Design the turning plate under a palletizing robot's column. Datum: the slewing axis.

- Below: the ring's turning race, 353 across, 20 M16 on circle 298, the first 9° from the x axis. The 20 fixed-race bolts on circle 412, also from 9°, need key access.
- Above: column foot, M16 at (±205, ±135), (±205, ±225), (±80, ±225); 12 mm dowels at (0, ±230). It has 25 mm holes over the heads of the race's bolts, and one for the key at (206, 0).
- Drive plate, centred at (−275, 0) within 0.1: M10 at ±50 by ±82, 10 mm dowels at y ±87. Its 95 mm pinion hangs through.
- Stop plate: M16 at x 262 and 322, y ±105. Its dog, buffers, switches and grease tube hang through: x 240–365, y ±78.
- Cover posts: eight M6 on circle 704, 12° and 50° either side of the y axis. Home switch: M12 × 1, radius 349, at 28°.
- A 46 mm loom passes the middle, and a 6 mm grease line on each side of it at x ±92; the cover is 796 inside.

Loads: 5 kN m tilt, 26 kN m twist at the stop.

Everything that turns is located from this plate, so accuracy between ring and drive matters most. I plasma cut an S235 disc of 740 mm, which leaves 28 mm to the cover all round, and face it to 28 mm. That makes the M16 threads 1.75 diameters long.

The race is centred in a recess of 353.1 mm, 3 mm deep. This recess and the dowel holes are bored in one set-up, which holds the drive's centre distance and so the play between the teeth.

A window 124 mm square passes the pinion with 14 mm to spare on each side. The stop's parts get a notch 164 mm wide, open at the rim, with 4 mm to spare beside each switch. The cable bore is 200 mm.

One 25 mm hole at radius 206 mm is enough for the fixed race: the plate is turned until it stands over each bolt. The stop ends the turn at 165° each way, short of the two bolts at 171°. For these the stop plate is first lifted out with its dog, and it is bolted back before the robot runs again. Six small holes clamp the disc on the mill.

The model, in FreeCAD:

```python
"""Turntable."""

import math
import FreeCAD as App
import Part
from FreeCAD import Vector

BOTH = (-1, 1)
MIDDLE = [(0, 0)]


def polar(radius, angle):
    return radius * math.cos(math.radians(angle)), radius * math.sin(math.radians(angle))


def circle_of(count, d, start=0.0):
    return [polar(d / 2, start + 360 * k / count) for k in range(count)]


def corners(dx, dy, x=0.0, y=0.0):
    return [(x + i * dx / 2, y + j * dy / 2) for i in BOTH for j in BOTH]


def pair(dx, dy, x=0.0, y=0.0):
    return [(x + i * dx / 2, y + i * dy / 2) for i in BOTH]


def shifted(points, x, y):
    return [(u + x, v + y) for u, v in points]


BAR44 = 44.45
FACING = 3  # depth of the recess that centres the race
FACED28 = 28
LEAD_IN = 0.8
DOWEL_TIGHT = -0.03
CLEAR = {3: 3.4, 4: 4.5, 5: 5.5, 6: 6.6, 8: 9, 10: 11, 12: 13.5, 16: 17.5, 20: 22}
RING_PLAY = 0.1
RING_TRACK = 355
INNER_RING_D = RING_TRACK - 2
OUTER_BOLTS, INNER_BOLTS = circle_of(20, 412, 9), circle_of(20, 298, 9)
MODULE = 5
RING_TEETH = 93
PINION_TEETH = 17
PINION_X = -MODULE * (RING_TEETH + PINION_TEETH) / 2
GEARBOX_PLATE_BOLTS = corners(100, 164)
GEARBOX_DOWELS = pair(0, 174)
GEARBOX_WINDOW = 124
DISC_D, CABLE_BORE, DISC_CLAMPS = 740, 200, corners(340, 600) + pair(0, 600)  # the last hold it on the mill
KEY_HOLE, KEY_HOLE_AT = 25, [(math.hypot(*OUTER_BOLTS[0]), 0)]  # a key reaches each bolt of the outer ring through it
COVER_SCREWS = [polar(352, side * 90 + turn) for side in BOTH for turn in (-50, -12, 12, 50)]
DOG_PLATE, DOG_PLATE_X, DOG_BOLTS, DOG_NOTCH = (142, 250), 305, corners(60, 210, 292), 164
STOP_RADIUS = 327
HOME_SWITCH = [polar(STOP_RADIUS + BAR44 / 2, 28)]
FOOT_BOLTS = corners(410, 270) + corners(410, 450) + corners(160, 450)
FOOT_DOWELS = pair(0, 460)


def rounded_block(dx, dy, r, x):
    block = Part.makeBox(dx, dy, FACED28 + 2, Vector(x - dx / 2, -dy / 2, -1))
    upright = [e for e in block.Edges if e.BoundBox.ZLength > FACED28]
    return block.makeFillet(r, upright)


def drilled(shape, d, at=MIDDLE):
    return shape.cut([Part.makeCylinder(d / 2, FACED28 + 2, Vector(x, y, -1)) for x, y in at])


def spot_faced(shape, d, depth=FACING, pilot=False):
    """A round seat sunk into the underside; a rim that centres something has a lead-in."""
    shape = shape.cut(Part.makeCylinder(d / 2, depth))
    if pilot:
        shape = shape.cut(Part.makeCone(d / 2 + LEAD_IN, d / 2, LEAD_IN))
    return shape


disc = Part.makeCylinder(DISC_D / 2, FACED28)
disc = disc.cut(rounded_block(GEARBOX_WINDOW, GEARBOX_WINDOW, 12, PINION_X))
disc = disc.cut(rounded_block(2 * DOG_PLATE[0], DOG_NOTCH, 15, DOG_PLATE_X + DOG_PLATE[0] / 2))
disc = drilled(disc, CABLE_BORE)
disc = spot_faced(disc, INNER_RING_D + RING_PLAY, pilot=True)
disc = drilled(disc, CLEAR[16], INNER_BOLTS)
disc = drilled(disc, KEY_HOLE, KEY_HOLE_AT)
disc = drilled(disc, 16, FOOT_BOLTS + DOG_BOLTS)
disc = drilled(disc, 12 + DOWEL_TIGHT, FOOT_DOWELS)
disc = drilled(disc, 10, shifted(GEARBOX_PLATE_BOLTS, PINION_X, 0))
disc = drilled(disc, 10 + DOWEL_TIGHT, shifted(GEARBOX_DOWELS, PINION_X, 0))
disc = drilled(disc, 12, HOME_SWITCH)
disc = drilled(disc, 6, COVER_SCREWS)
disc = drilled(disc, CLEAR[6], DISC_CLAMPS)

result = disc
Part.show(result)
```
